Eight bare signal pairs enter a connector through this part, while the braids of their four cables lie over its outside. Measure from the face that bears on the connector's shell, rearward along the cable. The shell has a groove 10.3 across and 0.75 wide for it, and behind that an opening of about 8.7. Braids and binding foil add 0.3 mm all round, and a ring swaged on them from 0.95 to 4.95 mm ends with a bore of 7.8; the foil goes on to 6.75. A cable pull of 125 N must pass from the braids into the shell, and the swaging must not crush the pairs. The joint also carries the shield, indoors at 0 to 70 °C. Quantity: 100,000 a year.

The part is an anvil for the ring, a tunnel for the pairs and a shoulder for the pull. A flanged tube does all three, and at this volume it can be drawn from brass strip as an eyelet and nickel plated, with far less scrap than turning.

The binding leaves 7.2 mm for the outside. A 0.4 wall gives a 6.4 bore, and the tube is 6.75 long, so metal backs the whole length of the foil.

The flange is 10 across and 0.4 thick, with play in its groove. Drawing needs a rounded root; its radius of 0.8 ends before the ring begins at 0.95. The flat left on the back runs from 8.8 to 10 across, 17.7 mm², so the pull bears on the shell with 125 / 17.7 = 7 MPa.

The part in CadQuery (millimetres):

```python
"""Ferrule. The pairs run through it and the four braids over it; its flange takes the cable's pull into the shells."""

import cadquery as cq

BRASS_T = 0.4
BRASS_R = 0.8
Q_FLANGE_X = -17.15
FERRULE_BORE = 6.4
FERRULE_X = -10.4
FERRULE_FLANGE = 10
bore = FERRULE_BORE
length = FERRULE_X - Q_FLANGE_X
flange = FERRULE_FLANGE

r = bore / 2
result = (
    cq.Workplane("XZ")
    .moveTo(r, -length)
    .lineTo(r, -BRASS_R)
    .tangentArcPoint((r + BRASS_T + BRASS_R, BRASS_T), relative=False)
    .lineTo(flange / 2, BRASS_T)
    .lineTo(flange / 2, 0)
    .lineTo(r + BRASS_T + BRASS_R, 0)
    .tangentArcPoint((r + BRASS_T, -BRASS_R), relative=False)
    .lineTo(r + BRASS_T, -length)
    .close()
    .revolve(360, (0, 0, 0), (0, 1, 0))
)
```
